This closes the plastic paint cup of a spray gun, which gets tipped and shaken while half full. From the cup's rim as datum: the neck is 92 mm outside and carries four-start ridges, 0.95 mm high with a 20 mm lead, centred 9.5 mm down. The mouth is 89.1 mm wide at the rim and narrows by 10° a side for 2.5 mm.

Air must get in as paint leaves, but splashes must not get out. A separate stopper with a small central hole does half of that. It is a 6° taper (included), 16.1 mm in diameter level with the lid's top, and reaches 5.5 mm below it. You provide its seat and the inner air hole. It is opened by hand, with gloves, and sees paint and thinner. 50,000 a year.

A rubber gasket would swell in thinner, so the lid seals plastic on plastic. Its lip has the mouth's own 10° cone but is 0.3 mm larger in radius at the root. It meets the cup while the top is still 1.7 mm off the rim, and the thread can wedge it tight.

It is injection moulded in polypropylene. The inner ridges are only 0.95 mm high on a 94.4 mm bore, about 2% of stretch, so the lid can be stripped off its core without an unscrewing mould.

In the middle is a tapered well, 16 mm wide and 8.7 mm deep. The stopper fills 5.5 mm and leaves a chamber below that catches splashes. The well's own 1.5 mm hole lies 4.5 mm off centre, out of line with the stopper's. The skirt is 102.6 mm across, with 28 flutes for gloved hands.

The part in CadQuery (millimetres):

```python
"""Lid. z = 0 is the underside of its top."""

from math import radians, tan
import cadquery as cq

NECK_R = 46
MOUTH_R = 44.55
MOUTH_TAPER = tan(radians(10))
LID_R, LID_SKIRT, LID_BORE, LID_HEIGHT, LID_WALL, LID_FLUTES = 51.3, 49.6, 47.2, 21, 2.2, 28
LID_LEAD = 20
LID_STARTS = 4
LID_ARC = 70
LUG_Z = -11
LUG_HEIGHT = 0.95
LUG_PLAY = 0.3
LIP_GRIP = 0.3
LIP_DEPTH = 5.5
WELL_D, WELL_DEPTH, WELL_TAPER, WELL_HOLE = 16, 8, 6, (1.5, 4.5)  # splash trap; its hole's diameter and offset


def turned(profile):
    """A solid of revolution about z."""
    points = [(0, profile[0][1]), *[(d / 2, z) for d, z in profile], (0, profile[-1][1])]
    return cq.Workplane("XZ").polyline(points).close().revolve(360, (0, 0, 0), (0, 1, 0))


def lugs(root, crest, arc, z):
    """The starts of the lid's thread, each over arc degrees with its middle at height z."""
    rise, half = LID_LEAD * arc / 360, (LID_LEAD / LID_STARTS - LUG_PLAY) / 4
    pitch_r, buried = (NECK_R + LID_BORE) / 2, root + (root - crest) * 0.4
    flank = [(r, half + (r - pitch_r) * (root - crest) * tan(radians(30))) for r in (buried, crest)]
    path = cq.Wire.makeHelix(LID_LEAD, rise, root)
    lug = (
        cq.Workplane("XZ")
        .polyline([*flank, *[(r, -h) for r, h in flank[::-1]]])
        .close()
        .sweep(cq.Workplane(obj=path), isFrenet=True)
        .translate((0, 0, z - rise / 2))
    )
    return [lug.rotate((0, 0, 0), (0, 0, 1), -arc / 2 + i * 360 / LID_STARTS) for i in range(LID_STARTS)]


def well(z):
    """A point of the splash well's taper, down from the lid's top."""
    return WELL_D + 2 * z * tan(radians(WELL_TAPER / 2)), z


low, lip = LID_WALL - LID_HEIGHT, MOUTH_R + LIP_GRIP
lid = turned([(2 * LID_R, low), (2 * LID_R - 0.6, LID_WALL - 1), (2 * LID_R - 2.6, LID_WALL)])

flute = turned([(18, low), (18.6, LID_WALL)]).val()
lid = lid.cut(
    cq.Workplane("XY")
    .polarArray(LID_SKIRT + 9, 180 / LID_FLUTES, 360, LID_FLUTES)
    .eachpoint(lambda loc: flute.moved(loc))
)

# the skirt's inside, the lip that wedges into the cup's mouth, and the splash well
inside = (
    cq.Workplane("XZ")
    .polyline([
        (0, low), (LID_BORE + 0.12, low), (LID_BORE - 0.12, 0), (lip, 0), (lip - LIP_DEPTH * MOUTH_TAPER, -LIP_DEPTH), (lip - 1.7, -LIP_DEPTH), (lip - 1.8, 0),
        (WELL_D / 2 + 1.5, 0), (WELL_D / 2 + 1.2, -WELL_DEPTH), (0, -WELL_DEPTH),
    ])
    .close()
    .revolve(360, (0, 0, 0), (0, 1, 0))
    .edges(">Z")
    .filter(lambda e: abs(e.radius() - lip) > 0.1)
    .fillet(0.6)
)
lid = lid.cut(inside)
lid = lid.cut(turned([well(1.5 - WELL_DEPTH - LID_WALL), well(0)]).translate((0, 0, LID_WALL)))
lid = (
    lid.copyWorkplane(cq.Workplane("XY", origin=(0, 0, LID_WALL)))
    .pushPoints([(WELL_HOLE[1], 0)])
    .hole(WELL_HOLE[0])
)

for lug in lugs(LID_BORE, LID_BORE - LUG_HEIGHT, LID_ARC, LUG_Z - (LID_LEAD / LID_STARTS - LUG_PLAY) / 2):
    lid = lid.union(lug)

result = lid
```
